Please design the lower half of a toy car's motor housing. Datum: the motor can's front face on its axis, x forward to the gearbox; the seam is at axis height.

The can is 25 long and 20.1 high, with side flats 15.1 apart; bosses of 6.1 stand at both ends. Behind, two terminals 2 wide stand out by 3, at 6.6 above and below the axis. The upper half is 18.6 wide from x = -29.8 to -18, then 32 wide to x = 7. It takes two 2.2 x 9.5 tapping screws from below, heads 4.2 across, at x = -2.5, y = ±12.7.

The gearbox's spigot enters from the front as far back as x = 1.7. It is 29.5 wide and reaches 10.75 below the seam. Underneath it has two windows, 2.3 along x by 4.6, at x = 4.8, y = ±9.25. Hold it there: chassis bending pulls with up to 8 N. Two 1 mm leads, one above the other, leave sideways at x = -27.4, centred on the seam, on the +y side (the left, looking toward the gearbox). Stay within 13 mm below the axis. 50,000 a year, indoor use.

A half shell open at the seam draws straight out of a two-part tool, so I mould it in ABS with 1.2 mm walls. It is 12 mm deep.

One rib, shaped to the can, cradles the motor at x = -12. A rib at each end stops it lengthwise, with 0.25 mm of play at the seam, which the ribs' draft narrows to about 0.04 mm near the can's underside. Since the flats face sideways, there are about 7 mm between motor and wall on each side, and the screw wells go there. Each head sits on 1.8 mm of plastic, which leaves 7.7 mm of screw for the upper half.

Two pegs of 2.2 x 4.5 mm stand up through the spigot's windows. At 4 N each over 9.9 mm² the shear is 0.4 MPa, so they hold the gearbox without more screws. A notch 1.2 mm wide and 1.2 deep in the rim takes the lower lead. Two steps, 4 mm long, 5 mm deep and nearly 7 mm wide, fill the corners where the narrow tail meets the body. Left solid, they would be over three times as thick as the walls, so they would sink and hold up the moulding cycle. Each is therefore cored from below, 3.8 mm deep, which leaves about 1.2 mm all round.

The part in FreeCAD (millimetres):

```python
"""Lower motor case. The brief's x = 0 lies at x = MOTOR_X here. The half shell is drawn above the seam, then mirrored below it. The nose is the gearbox's housing."""

import math

import FreeCAD as App
import Part
from FreeCAD import Vector

PITCH = 8
DRAFT = 1
BORE_DRAFT = 0.7
END_PLAY = 0.1
CASE_W = 32
CASE_H = 24
CASE_R = 8
CASE_WALL = 1.2
TAIL_W = 18.6
TAIL_R = 6
TAIL_X = 4.2
CASE_X = 16
CASE_END = 41
CHEEK_END = 47.2
STEP_L = 4
STEP_H = 5
RIB_T = 1.2
MOTOR_X = 34  # front of the can
CRADLE_X = 22
CASE_SCREW_X = 31.5
CASE_SCREW_Y = 12.7
CASE_SCREW_SEAT = 1.8
PEG = (2.2, 4.5)  # two in each case half stand in windows of the spigot
PEG_PLACE = (38.8, 9.25)
PEG_Z = 8.4
LEAD_X = 6.6
LEAD_NOTCH = (1.2, 2.4)
MOTOR_D = 20.1  # brushed motor of the 130 size
MOTOR_FLATS = 15.1
MOTOR_L = 25
MOTOR_BOSS_D = 6.1
SCREW_HOLE = 2.4
SCREW_WELL = 4.7
BOSS_D = 4.6
Z = Vector(0, 0, 1)
SIDES = (-1, 1)


def lean(height, draft=DRAFT):
    return height * math.tan(math.radians(draft))


def drafted(d, start, end, draft=DRAFT):
    """A round core or boss along z: d across at start, narrowing toward end."""
    wide, narrow = d / 2, d / 2 - lean(abs(end - start), draft)
    if start < end:
        return Part.makeCone(wide, narrow, end - start, Vector(0, 0, start))
    return Part.makeCone(narrow, wide, start - end, Vector(0, 0, end))


def rectangle(length, width, z, radius=0):
    """A centred rectangular wire at height z, with round corners if radius is given."""
    x, y = length / 2 - radius, width / 2 - radius
    corners = [Vector(x, y, z), Vector(-x, y, z), Vector(-x, -y, z), Vector(x, -y, z)]
    if not radius:
        return Part.makePolygon(corners + corners[:1])
    edges = []
    for i, corner in enumerate(corners):
        following = corners[(i + 1) % 4]
        a = math.radians(90 * (i + 1))
        out = Vector(radius * math.cos(a), radius * math.sin(a), 0)
        edges.append(Part.makeCircle(radius, corner, Z, 90 * i, 90 * (i + 1)))
        edges.append(Part.makeLine(corner + out, following + out))
    return Part.Wire(edges)


def block(length, width, start, end, radius=0, draft=DRAFT):
    """A rectangular core or pad along z, narrowing from start toward end."""
    less = lean(abs(end - start), draft)
    wires = [
        rectangle(length, width, start, radius),
        rectangle(length - 2 * less, width - 2 * less, end, radius - less if radius else 0),
    ]
    return Part.makeLoft(wires, True, True)


def case_section(start, end, width, radius, inset=0):
    """The upper half of a length of the motor case, moved in by inset."""
    top = CASE_H / 2 - inset
    half = block(end - start, width - 2 * inset, 0, top)
    edges = [e for e in half.Edges if e.BoundBox.ZMin > top - 0.01 and e.BoundBox.XLength > 1]
    return half.makeFillet(radius - inset, edges).translated(Vector((start + end) / 2, 0, 0))


def case_body(inset=0):
    tail = case_section(TAIL_X + inset, CASE_X + 3, TAIL_W, TAIL_R, inset + 0.05)
    front = case_section(CASE_X + inset, CHEEK_END + 2 + inset, CASE_W, CASE_R, inset)
    return tail.fuse(front).removeSplitter()


CASE_SCREWS = [Vector(CASE_SCREW_X, s * CASE_SCREW_Y, 0) for s in SIDES]
MOTOR_BACK = MOTOR_X - MOTOR_L


def motor_can(play=0):
    width = MOTOR_FLATS + 2 * play
    height = MOTOR_D + 1
    can = Part.makeCylinder(MOTOR_D / 2 + play, MOTOR_L, Vector(MOTOR_X, 0, 0), Vector(-1, 0, 0))
    return can.common(Part.makeBox(MOTOR_L, width, height, Vector(MOTOR_BACK, -width / 2, -height / 2)))


def pegs():
    """The pegs, above the seam until the half is mirrored."""
    peg = block(PEG[0], PEG[1], CASE_H / 2, PEG_Z)
    return [peg.translated(Vector(PEG_PLACE[0], s * PEG_PLACE[1], 0)) for s in SIDES]


def case_half(boss_d):
    """A half shell with the cradle, stops and bosses that hold the motor, and the pegs that hold the nose."""
    ribs = []
    for x, t in ((MOTOR_BACK - END_PLAY - RIB_T / 2, RIB_T), (CRADLE_X, RIB_T), (MOTOR_X + 0.8, 1.3)):
        rib = block(t + lean(CASE_H, BORE_DRAFT), CASE_W, CASE_H / 2, 0, draft=BORE_DRAFT)
        ribs.append(rib.translated(Vector(x, 0, 0)))
    inside = ribs[0].multiFuse(ribs[1:])
    inside = inside.cut(motor_can(0.05))
    inside = inside.cut(
        Part.makeCylinder(MOTOR_BOSS_D / 2 + 0.05, PITCH, Vector(MOTOR_X + PITCH / 2, 0, 0), Vector(-1, 0, 0))
    )
    inside = inside.cut(block(PITCH, MOTOR_BOSS_D + 0.6, 0, CASE_H / 2).translated(Vector(MOTOR_BACK, 0, 0)))
    bosses = [drafted(boss_d, CASE_H / 2, 0).translated(p) for p in CASE_SCREWS]
    webs = [
        block(BOSS_D - 1, 3, CASE_H / 2, 0).translated(Vector(CASE_SCREW_X, s * (CASE_W / 2 - 1.5), 0))
        for s in SIDES
    ]
    inside = inside.multiFuse(bosses + webs + pegs())
    room = case_body(CASE_WALL).cut(inside)
    return case_body().cut(room)


def lead_notch():
    length, width, height = LEAD_NOTCH[0], 2 * CASE_WALL, LEAD_NOTCH[1]
    y = TAIL_W / 2 - CASE_WALL / 2
    return Part.makeBox(length, width, height, Vector(LEAD_X - length / 2, y - width / 2, -height / 2))


def case_end(x, half_width=CASE_W):
    """All beyond x, with draft on the face that it leaves."""
    points = [(x, 0), (x + 2 * PITCH, 0), (x + 2 * PITCH, CASE_H), (x - lean(CASE_H), CASE_H), (x, 0)]
    profile = Part.makePolygon([Vector(px, -half_width, pz) for px, pz in points])
    return Part.Face(profile).extrude(Vector(0, 2 * half_width, 0))


def case_wells():
    return [drafted(SCREW_WELL + 0.3, -CASE_H / 2, -CASE_SCREW_SEAT).translated(p) for p in CASE_SCREWS]


steps = block(2 * STEP_L, CASE_W - 0.1, 0, STEP_H, STEP_L - 1).translated(Vector(CASE_X, 0, 0))
steps = steps.cut(Part.makeBox(PITCH, CASE_W, STEP_H, Vector(CASE_X + CASE_WALL / 2, -CASE_W / 2, 0)))
steps = steps.cut(Part.makeBox(4 * CASE_X, TAIL_W - CASE_WALL, STEP_H, Vector(-2 * CASE_X, -(TAIL_W - CASE_WALL) / 2, 0)))
# cored before they join the case, whose own walls close the pockets
pocket = block(2 * (STEP_L - CASE_WALL), CASE_W - 0.1 - 2 * CASE_WALL, STEP_H, CASE_WALL, STEP_L - 1 - CASE_WALL)
steps = steps.cut(pocket.translated(Vector(CASE_X, 0, 0)))

half = case_half(SCREW_WELL + 2.6)
half = half.cut(case_end(CASE_END))
half = half.fuse(steps).removeSplitter()

case = half.mirror(Vector(0, 0, 0), Z)
for well in case_wells():
    case = case.cut(well)
for p in CASE_SCREWS:
    case = case.cut(Part.makeCylinder(SCREW_HOLE / 2, PITCH, p - Vector(0, 0, PITCH / 2)))
case = case.cut(lead_notch())

result = case
Part.show(result)
```
